An 11 mm floating cable leaves the top of a pool robot through a cover 2.5 mm thick, and this part must hold it in the middle of the hole and keep it from chafing on the edge. The hole is 29 mm wide and runs vertically through a wall that leans 18 degrees, so on the face it measures about 29 x 30.5 mm. It is that large because a 26 mm plug, already on the cable, has to pass first. A clamp inside takes the cable's pull, which leaves only sideways bending here; the cover floods, so no seal is needed. Sun and chlorinated water act on it all season. Yearly need: 60,000.

The plug is wider than the cable, so the part has to go on from the side after the cable is through. A 1.2 mm slit from the bore to the rim lets it open round the jacket. EPDM is soft enough for that and stands sun and chlorine. It is pressed in a rubber mould, with two slides for the groove.

The groove is 2.5 mm wide, like the wall, and 28.4 mm across its floor, 0.6 mm under the hole. Outside, a 37 mm flange covers the hole's long axis with over 3 mm to spare at each end. Inside, a 33 mm barb tapers to 28.4 mm, so the part pushes in from above and catches. The 11 mm bore is 11.5 mm long, which spreads the cable's bending over more than the wall's thickness.

The model, in build123d:

```python
"""Cable grommet."""

import math
from build123d import *

WALL = 2.5  # covers
GROMMET_D = 37
CABLE_D = 11
GROMMET_NECK, GROMMET_SLIT = 29, 1.2  # the hole passes the cable's plugs, and the grommet opens to go round the cable


def tan(degrees):
    return math.tan(math.radians(degrees))


def box(x0, x1, y0, y1, r=0):
    return [(x0, y0, r), (x1, y0, r), (x1, y1, r), (x0, y1, r)]


def corners(points, grow=0.0, z=0.0):
    """An outline through (x, y) or (x, y, radius), moved outward by grow: for each corner its point, or the three points of its arc."""
    spots = [Vector(p[0], p[1], z) for p in points]
    hand = math.copysign(1, sum(a.cross(b).Z for a, b in zip(spots, spots[1:] + spots[:1])))
    found = []
    for k, p in enumerate(points):
        a, b = (spots[k] - spots[k - 1]).normalized(), (spots[(k + 1) % len(spots)] - spots[k]).normalized()
        at = spots[k] + Vector(a.Y + b.Y, -a.X - b.X) * (hand * grow / (1 + a.dot(b)))
        if len(p) < 3 or not p[2]:
            found.append([at])
            continue
        r, half = max(p[2] + grow * math.copysign(1, hand * a.cross(b).Z), 0.3), math.acos(a.dot(b)) / 2
        found.append([at - a * r * math.tan(half), at + (b - a).normalized() * r * (1 / math.cos(half) - 1), at + b * r * math.tan(half)])
    return found


def edges_through(found):
    edges = []
    for this, following in zip(found, found[1:] + found[:1]):
        edges += [Edge.make_three_point_arc(*this)] if len(this) > 1 else []
        edges += [Edge.make_line(this[-1], following[0])] if (this[-1] - following[0]).length > 1e-6 else []
    return edges


def outline(points, grow=0.0, z=0.0):
    return Wire(edges_through(corners(points, grow, z)))


def ruled(*levels):
    """A straight loft through outlines at several heights, whose faces stay planes and cones."""
    levels = [edges_through(level) for level in levels]
    faces = [Face(Wire(levels[0])), Face(Wire(levels[-1]))]
    for low, high in zip(levels, levels[1:]):
        for a, b in zip(low, high):
            if a.geom_type == GeomType.LINE and (a % 0).cross(b % 0).length < 1e-9:
                faces.append(Face(Wire.make_polygon([a @ 0, a @ 1, b @ 1, b @ 0])))
            elif a.geom_type == GeomType.CIRCLE and (a.arc_center - b.arc_center).cross(Vector(0, 0, 1)).length < 1e-7 and (a % 0).cross(b % 0).length < 1e-9:
                faces.append(Face.revolve(Edge.make_line(a @ 0, b @ 0), math.degrees(a.length / a.radius), Axis(a.arc_center, (a @ 0 - a.arc_center).cross(a % 0))))
            else:
                faces.append(Face.make_surface_from_curves(a, b))
    return Solid(Shell(faces))


def prism(points, z0, z1, draft=0.0, grow=0.0, plane=Plane.XY):
    """An outline carried from z0 to z1 of a plane; it narrows on the way by the draft."""
    if not draft:
        return plane * Solid.extrude(Face(outline(points, grow, z0)), (0, 0, z1 - z0))
    return plane * ruled(corners(points, grow, z0), corners(points, grow - abs(z1 - z0) * tan(draft), z1))


r, neck = CABLE_D / 2, GROMMET_NECK / 2 - 0.3
with BuildPart() as grommet:
    with BuildSketch(Plane.XZ):
        make_face(outline([(r, -6), (neck, -6), (neck + 2.3, -WALL - 1), (neck + 2.3, -WALL), (neck, -WALL), (neck, 0), (GROMMET_D / 2, 0), (GROMMET_D / 2, 3.4, 2), (12, 4.2), (11.5, 3),
                           (10, 3), (9.5, 5.5, 1), (r, 5.5)]).edges())
    revolve(axis=Axis.Z)
    add(prism(box(0, GROMMET_D, -GROMMET_SLIT / 2, GROMMET_SLIT / 2), -7, 7), mode=Mode.SUBTRACT)

result = grommet.part
```
